Hollow rotor shaft for a robot joint: it links motor, brake and strain wave gear. All z in mm from the joint's middle plane, output side positive.

- Two 6803 bearings (17 × 26 × 5): z = 36 to 41, and −35 to −30. The rear one is the fixed one.
- Gear's wave generator: bore 20, seated at z = 27, below the front bearing, held by four M2.5 screws on a 25 mm circle. It must run true within 0.01 mm.
- Rubber lip seal for a 30 mm shaft, z = −0.5 to 3.5, keeps grease from the motor.
- Motor rotor: bore 51, z = −22 to −9, bonded, with a 2.5 mm pressed ring behind it.
- Brake hub: bore 16 with two flats 15 apart, from z = −35 backward.
- A nut M16 × 0.75 clamps hub and bearing; the shaft ends at z = −50.5.
- A 12.2 mm tube passes through and turns separately.

Motor peak 3.9 N m, brake 1.4 N m, 3,220 rpm. 800 a year.

Torque is not the problem: even the thin threaded tail sees only a few MPa from 1.4 N m. What counts is how true the seats run, and wear under the seal lip. That points to 42CrMo4, turned from heat-treated bar. The seal track is induction-hardened, then ground together with the journals and the rotor seat.

- **Steps:** diameters fall both ways from a 54 mm collar at z = −9 to −7. Gear and front bearing go on from one end. Rotor, rear bearing, brake and nut go on from the other.
- **Bore, 13 mm:** this clears the tube by 0.4 mm a side and leaves 2 mm of wall at the 17 mm journals.
- **Wave generator seat:** 19.99 mm, ground, with a run-out zone of 0.01 mm.
- **Rotor seat:** 50.94 mm leaves a thin bond gap. The collar sets its place.
- **Lightening:** eight 8 mm holes run through the thick part under the rotor, since that metal only adds inertia.
- **Tail:** two flats drive the brake hub, and a 6 mm thread takes the nut.

CAD program (CadQuery, mm):

```python
"""Motor shaft 25."""

import math
import cadquery as cq

SCREW_START = 22.5
SNUG, SLIP, BOND = 0.005, 0.02, 0.03  # a side, off the shaft; what centres the gear's mesh is snug
LEAD_IN = 0.5
PITCH = 0.45
GEAR_TOP = 36
STACK, ROTOR = 13, 25.5
BRAKE_LENGTH = 14
WAVE_BELOW = 9
WAVE_BORE = 10
WAVE_BOLTS = 12.5
STACK_END = -22
PLATE_BACK = -35
JOURNAL = 8.5
BEARING_WIDTH = 5
SEAL_SHAFT = 15
SHAFT_BORE, SHAFT_TAIL, SHAFT_FLAT, SHAFT_STUB, ROTOR_RING = 6.5, 8, 7.5, 1.5, 2.5

top, wave, stack, bearing = GEAR_TOP, GEAR_TOP - WAVE_BELOW, STACK_END + STACK, PLATE_BACK + BEARING_WIDTH
end = PLATE_BACK - BRAKE_LENGTH - SHAFT_STUB
seat, tail, seat_end = ROTOR - BOND, SHAFT_TAIL - SLIP, STACK_END - ROTOR_RING - LEAD_IN

profile = [
    (SHAFT_BORE, top + BEARING_WIDTH),
    (JOURNAL - LEAD_IN, top + BEARING_WIDTH),
    (JOURNAL, top + BEARING_WIDTH - LEAD_IN),
    (JOURNAL, top),
    (WAVE_BORE - SNUG - 0.3, top),
    (WAVE_BORE - SNUG, top - 0.3),
    (WAVE_BORE - SNUG, wave),
    (SEAL_SHAFT - LEAD_IN, wave),
    (SEAL_SHAFT, wave - LEAD_IN),
    (SEAL_SHAFT, stack + 2),
    (ROTOR + 1.5, stack + 2),
    (ROTOR + 1.5, stack),
    (seat, stack),
    (seat, seat_end + LEAD_IN),
    (seat - LEAD_IN, seat_end),
    (WAVE_BORE, seat_end),
    (WAVE_BORE, bearing),
    (JOURNAL, bearing),
    (JOURNAL, PLATE_BACK + 0.6),
    (JOURNAL - 0.3, PLATE_BACK + 0.3),
    (tail, PLATE_BACK + 0.3),
    (tail, end + LEAD_IN),
    (tail - LEAD_IN, end),
    (SHAFT_BORE, end),
]
shaft = cq.Workplane("XZ").polyline(profile).close().revolve(360, (0, 0, 0), (0, 1, 0))

# two flats drive the brake's hub
flats = (
    cq.Workplane("XY", origin=(0, 0, PLATE_BACK))
    .pushPoints([(SHAFT_FLAT + 2, 0), (-SHAFT_FLAT - 2, 0)])
    .rect(4, 12)
    .extrude(end - PLATE_BACK)
)
shaft = shaft.cut(flats)

# blind M2.5 holes for the wave generator
d, length = 2.5, 5
r, depth = (d - PITCH) / 2, length + 3 * PITCH
tap = (
    cq.Workplane("XZ")
    .polyline([
        (0, 0.3),
        (d / 2, 0.3),
        (d / 2, -length),
        (r, -length),
        (r, -depth),
        (0, -depth - r / math.tan(math.radians(70))),
    ])
    .close()
    .revolve(360, (0, 0, 0), (0, 1, 0))
    .val()
)
taps = (
    cq.Workplane("XY", origin=(0, 0, wave))
    .polarArray(WAVE_BOLTS, 0, 360, 4)
    .eachpoint(lambda loc: tap.moved(loc), True)
)
shaft = shaft.cut(taps)

# lightening holes through the rotor's seat
lightening = (
    cq.Workplane("XY", origin=(0, 0, stack + 2.3))
    .polarArray(19.5, SCREW_START, 360, 8)
    .circle(4)
    .extrude(seat_end - stack - 2.6)
)
shaft = shaft.cut(lightening)

result = shaft
```
